To change a filter, the user of a pipette controller takes this cover off the nose by hand. It also keeps the filter and the silicone pipette holder in place.

Depths run down from the underside of the shield that it tightens against. The nose has a male thread, 28 x 2 mm, from depth 0 to 5.5. Two openings in the shield reach out to 34.1 mm diameter and must be covered. The filter disc is 25 mm across, at depth 6.5 to 10.5. The holder starts at depth 12 and ends at 47.4 when free; it needs 0.4 mm of squeeze. It narrows from 21.6 mm at depth 17 to 15.8 mm near its 14 mm end face, whose 10.3 mm mouth must stay open.

Expect 25 N sideways at depth 48, overfills, and autoclaving at 121 °C for 20 minutes. We build 20,000 a year.

Autoclaving at 121 °C rules out ABS, which softens near 100 °C, so the cone is moulded in polypropylene. An unscrewing core forms the thread, which is 5.5 mm long with a 2 mm pitch, so the cone comes off in 2.75 turns.

The top is 34.5 mm across, just enough to cover the shield's openings. Below the filter the cone narrows to 19.5 mm at the tip, following the holder with a wall of about 2 mm. At the neck, 26 mm outside and 22 mm inside, the sideways push gives 25 x 32.5 / 841 mm³ = 1 MPa, so strength doesn't set the wall.

A lip at depth 47 catches the holder's end and squeezes it by 0.4 mm. Its 11.2 mm opening clears the holder's mouth, and a flare at the face guides the pipette in.

Ten dimples round the shoulder give wet gloves a hold. They open toward the tip, so they need no slides.

The part in OpenSCAD (millimetres):

```openscad
// Nose cone, tip down. Depths here run down from z = 0, which lies 14 mm above the underside of the shield.

$fn = 96;

CONE_TOP = 14;
CONE_SHOULDER = 23.5;
CONE_NECK = 29.5;
CONE_TIP = 63;
CONE_D = [34.5, 33.5, 26, 19.5];  // at those depths
CONE_WALL = 2;
DIMPLES = 10;
THREAD = 28;
THREAD_END = 19.5;
HOLDER_END = CONE_TIP - CONE_WALL;

top = CONE_D[0] / 2;
shoulder = CONE_D[1] / 2;
neck = CONE_D[2] / 2;
tip = CONE_D[3] / 2;

function unit(v) = v / norm(v);

// Arc of radius r that rounds corner b between its neighbours a and c
function fillet(a, b, c, r, steps = 12) =
    let (
        u = unit(a - b),
        v = unit(c - b),
        half = acos(u * v) / 2,
        centre = b + unit(u + v) * r / sin(half),
        start = b + u * r / tan(half) - centre,
        from = atan2(start.y, start.x),
        sweep = sign(cross(b - a, c - b)) * (180 - 2 * half)
    )
    [for (i = [0:steps])
        let (angle = from + sweep * i / steps)
        centre + r * [cos(angle), sin(angle)]];

module section() {
    top_corner = [top, -CONE_TOP];
    shoulder_corner = [shoulder, -CONE_SHOULDER];
    neck_corner = [neck, -CONE_NECK];
    tip_corner = [tip, -CONE_TIP];
    mouth = [6.3, -CONE_TIP];

    polygon(concat(
        [top_corner],
        fillet(top_corner, shoulder_corner, neck_corner, 18),
        fillet(shoulder_corner, neck_corner, tip_corner, 4),
        fillet(neck_corner, tip_corner, mouth, 0.8),
        [
            mouth,
            [5.6, 0.8 - CONE_TIP],
            [5.7, -HOLDER_END],
            [tip - CONE_WALL + 0.2, -HOLDER_END],
            [neck - CONE_WALL, -CONE_NECK],
            [THREAD / 2 - 0.3, -CONE_SHOULDER - 0.5],
            [THREAD / 2, -THREAD_END - 1],
            [THREAD / 2, -CONE_TOP]
        ]
    ));
}

module cone() {
    difference() {
        rotate_extrude() section();
        for (i = [0:DIMPLES - 1])
            rotate([0, 0, 6 + i * 360 / DIMPLES])
                translate([shoulder + 1.2, 0, -CONE_SHOULDER])
                    rotate([0, 17, 0])
                        cylinder(r = 2.4, h = 15, center = true);
    }
}

cone();
```
